Two axes of our milling machine use this piece, so 300 a year. It ties a ball nut to the casting the nut moves.

Datum: the screw's axis and the face under the nut's flange. The nut's body is 36 mm in diameter and up to 47 mm long behind that face. Its flange takes six M6 screws on a 47 mm circle, at 0, 45 and -45 degrees to both sides. The casting's seat is 35 mm from the axis, with a ground packing of 1.5 mm nominal between. Its M6 screws form a rectangle 34 mm along the screw and 44 across, centred 30 mm behind the flange face. Two 4 mm pins, 44 mm apart across that centre, must carry the packing during assembly.

A stop buffer fixes to the rear with two M4 screws 52 mm apart, no more than 75 mm behind the flange face. Oil hoses pass 37 mm either side of the axis. Peak thrust is 8,100 N: the servo's peak of three times its rated 2.4 N m, on a 5 mm lead at 90% efficiency.

What matters is that the seat runs parallel to the bore and the flange face square to it. So the housing is milled from C45, with seat, face and bore cut in one set-up, then blackened.

It is 60 mm long: that covers the nut's body and gives the four seat screws a full footing. The width is 62 mm, which leaves 13 mm beside the bore for threads and 6 mm to the hoses. The seat is 33.5 mm above the axis, so the packing makes up the 35. Below the bore, where only the nut has to be enclosed, 6 mm is left and the corners are cut away.

Thrust tips the block with 8,100 × 35 = 283.5 N m. Over 34 mm of screw spacing that is about 4,200 N per screw, about a quarter of the 16,000 N to which an M6 of class 12.9 is tightened. Friction keeps the block from sliding: 4 × 16,000 × 0.15 = 9,600 N against 8,100. That is enough, but only with class 12.9 screws at full torque and seats wiped free of oil.

The pin holes are reamed 6 mm deep, so half of a 12 mm pin stands out.

CAD program (OpenSCAD, mm):

```openscad
// Nut housing. The origin is on the screw's axis at the face under the nut's flange; the body runs toward -z, and the casting's seat faces +y.

$fn = 96;

PITCH = [[4, 0.7], [6, 1]];
TAP_DRILL = [[4, 3.3], [6, 5]];
LEAD_IN = 0.5;
HOUSING_PIN = [4, 12];
NUT_D = 36;
NUT_PCD = 47;
HOUSING_L = 60;
HOUSING_W = 62;
HOUSING_UP = 33.5;
HOUSING_DOWN = 24;
HOUSING_CORNER = 6;
HOUSING_HOLES = [34, 44];
HOUSING_ROUND = 2;
BUFFER_HOLES = 52;
SIDES = [-1, 1];

NORTH = [-90, 0, 0];
DOWN = [180, 0, 0];
eps = 0.01;

HOUSING_OUTLINE = [
    [-HOUSING_W / 2, HOUSING_UP],
    [HOUSING_W / 2, HOUSING_UP],
    [HOUSING_W / 2, HOUSING_CORNER - HOUSING_DOWN],
    [HOUSING_W / 2 - HOUSING_CORNER, -HOUSING_DOWN],
    [HOUSING_CORNER - HOUSING_W / 2, -HOUSING_DOWN],
    [-HOUSING_W / 2, HOUSING_CORNER - HOUSING_DOWN]
];

// A through bore with a lead-in at both mouths.
module bore(d, length) {
    mouth = d / 2 + LEAD_IN + eps;
    rotate_extrude()
        polygon([
            [0, -length - eps],
            [mouth, -length - eps],
            [d / 2, -length + LEAD_IN],
            [d / 2, -LEAD_IN],
            [mouth, eps],
            [0, eps]
        ]);
}

// A hole down from z = 0.
module drill(d, depth) {
    translate([0, 0, -depth])
        cylinder(d = d, h = depth + 1);
}

// run_out: pitches of drilled hole beyond a thread
module tap(d, depth, run_out = 3) {
    drill(d, depth);
    drill(lookup(d, TAP_DRILL), depth + run_out * lookup(d, PITCH));
}

module ream(d, depth) {
    drill(d, depth);
    drill(d - 0.2, depth + 1.5);
}

module flange_screws() {
    for (a = [-45, 0, 45, 135, 180, 225])
        translate([NUT_PCD / 2 * cos(a), NUT_PCD / 2 * sin(a), 0])
            tap(6, 12);
}

module housing_seat_holes() {
    middle = -HOUSING_L / 2;

    // housing screws
    for (along = SIDES * HOUSING_HOLES[0] / 2, across = SIDES * HOUSING_HOLES[1] / 2)
        translate([across, HOUSING_UP, middle + along])
            rotate(NORTH)
                tap(6, 12);

    // pins
    for (s = SIDES)
        translate([s * HOUSING_HOLES[1] / 2, HOUSING_UP, middle])
            rotate(NORTH)
                ream(HOUSING_PIN[0], HOUSING_PIN[1] / 2);
}

// buffer screws
module housing_back_holes(length) {
    for (s = SIDES)
        translate([s * BUFFER_HOLES / 2, 0, -length])
            rotate(DOWN)
                tap(4, 7);
}

module housing() {
    difference() {
        translate([0, 0, -HOUSING_L])
            linear_extrude(HOUSING_L)
                offset(r = HOUSING_ROUND)
                    offset(delta = -HOUSING_ROUND)
                        polygon(HOUSING_OUTLINE);
        bore(NUT_D, HOUSING_L);
        flange_screws();
        housing_seat_holes();
        housing_back_holes(HOUSING_L);
    }
}

housing();
```
